Job: hold a plastic rod bearing in the side panel of a small foosball table, from the outside, and cover the edge of its hole.

Measured from the panel's outer face:

- The panel is 9 ±0.2 mm thick and its hole is 12 mm.
- The bearing's four spring fingers stand out of the hole. Their neck is 10.9 mm in diameter. Their barbs are 11.85 mm in diameter and catch 1.4 mm out on a board of nominal thickness. The tips end 2.5 mm out.
- The fingers can spring inward by about 0.5 mm each while the part is pushed on by hand.
- Bumper blows push the bearing outward, on to its own flange, so this part only keeps it from slipping inward.
- Players' hands brush past it, so it should have no sharp rim.

The table has sixteen; the yearly need is 320,000.

On a 9.2 mm board the barbs catch only 1.2 mm out, so the land that they grip is 1 mm thick. Its bore is 11.1 mm: 0.1 mm clear of the neck all round, and 0.375 mm under each barb. A small lead-in on the panel side spreads the push.

Beyond the land, a recess of 12.15 mm gives the barbs room to open again. The ring is 2.5 mm thick, so the finger tips end flush with its face. At 16.5 mm in diameter it covers the hole's edge by 2.25 mm all round, and its outer rim is bevelled by 0.8 mm for the hands.

I mould it in PA6, which is tough enough for the barbs to scrape past the thin land. The recess opens outward and the lead-in opens toward the panel, so a plain two-plate mould makes it without a side core.

The model, in OpenSCAD:

```openscad
// Bushing collar. A ring on the panel's outer face, with a recess for the bushing's barbs: the two flanges trap the panel.

$fn = 96;

BUSH_FLANGE = 16.5;
FLANGE_T = 2.5;
BUSH_SLEEVE = 11.85;
COLLAR_BORE = 11.1;
COLLAR_LAND = 1;

r = COLLAR_BORE / 2;
recess = BUSH_SLEEVE / 2 + 0.15;

// A ring with a broken rim. The panel's outer face is z = 0, and -Z points out of the panel.
// The profile runs from the panel side through the bore to the ring's outer face, in (radius, z) corners.
module flanged(profile) {
    f = BUSH_FLANGE / 2;
    rotate_extrude()
        polygon(concat([[f - 0.8, -FLANGE_T], [f, 0.8 - FLANGE_T], [f, 0]], profile));
}

flanged([
    [r + 0.3, 0],
    [r, -0.4],
    [r, -COLLAR_LAND],
    [recess, -COLLAR_LAND],
    [recess + 0.05, -FLANGE_T]
]);
```
